This is the longest of three legs under a film stand. It starts in a level hub socket, 25.25 mm in bore, whose floor lies 28 mm and mouth 60 mm from the column's axis. The socket's axis is 254 mm above the floor, and an M6 bolt crosses it horizontally 42 mm out. The leg must meet the floor 500 mm out, through a push-in rubber foot that takes up the last 10 mm along the leg. When folded, the next leg lies beneath it in the same vertical plane: a 25 mm tube whose level part is 48 mm lower, and whose shin drops at 60 degrees to the floor 460 mm out. At worst the foot carries 165 N alone. The stand is top-heavy, so weight down here is welcome. Yearly need: 3,000, used outdoors and knocked about.

A single bent tube does this without a joint. The socket calls for 25 mm outside. The shin drops at 60 degrees, parallel to the leg beneath, so the two shins clear each other by 40 × sin 60° − 25 = about 10 mm.

I choose a 2.5 mm wall in mild steel. At the socket's mouth the foot's load acts on a 440 mm lever, and 165 × 440 / 906 mm³ gives 80 MPa, a third of yield. A thinner wall could carry that too, but this one brings the leg to about 0.84 kg, where the stand needs it.

The knee is rotary draw bent to a 55 mm radius, 2.2 times the diameter. The 6.2 mm bolt holes are drilled through the tube's sides, near the neutral axis for this load and about 280 mm from the bend. Paint protects it.

CAD program (FreeCAD, mm):

```python
"""Tall leg. x = 0 is the column's axis; z = 0 is the socket's axis, 254 mm above the floor."""

from math import cos, radians, sin, tan

import FreeCAD as App
import Part
from FreeCAD import Vector

LEG_D, LEG_WALL, LEG_BEND_R, LEG_SLOPE = 25, 2.5, 55, 60  # the heavy wall is the stand's ballast
LEG_REACH = {"low": 403, "middle": 460, "tall": 500}
FOOT_H = 10
HUB_BELOW = 26
HUB_ABOVE = 22
STACK_Z = 132
HUB_H = HUB_BELOW + HUB_ABOVE
LEG_Z = {name: STACK_Z + HUB_BELOW + k * HUB_H for k, name in enumerate(LEG_REACH)}
SOCKET_FLOOR = 28
LEG_BOLT_X = 42


def leg_lengths(name):
    """The straights before and after the bend."""
    back = LEG_BEND_R * tan(radians(LEG_SLOPE / 2))
    knee = LEG_REACH[name] - LEG_Z[name] / tan(radians(LEG_SLOPE))
    return knee - back - SOCKET_FLOOR, LEG_Z[name] / sin(radians(LEG_SLOPE)) - FOOT_H - back


name = "tall"

level, shin = leg_lengths(name)
slope = radians(LEG_SLOPE)

start = Vector(SOCKET_FLOOR, 0, 0)
bend_start = start + Vector(level, 0, 0)
bend_mid = bend_start + Vector(LEG_BEND_R * sin(slope / 2), 0, -LEG_BEND_R * (1 - cos(slope / 2)))
bend_end = bend_start + Vector(LEG_BEND_R * sin(slope), 0, -LEG_BEND_R * (1 - cos(slope)))
end = bend_end + Vector(shin * cos(slope), 0, -shin * sin(slope))
path = Part.Wire([
    Part.LineSegment(start, bend_start).toShape(),
    Part.Arc(bend_start, bend_mid, bend_end).toShape(),
    Part.LineSegment(bend_end, end).toShape(),
])


def sweep_circle(radius):
    """A solid round bar along the leg's path."""
    profile = Part.Wire([Part.Circle(start, Vector(1, 0, 0), radius).toShape()])
    return path.makePipeShell([profile], True, False)


leg = sweep_circle(LEG_D / 2).cut(sweep_circle(LEG_D / 2 - LEG_WALL))

# the bolt hole goes through both walls
leg = leg.cut(
    Part.makeCylinder(6.2 / 2, LEG_D + 2, Vector(LEG_BOLT_X, -LEG_D / 2 - 1, 0), Vector(0, 1, 0))
)

result = leg
Part.show(result)
```
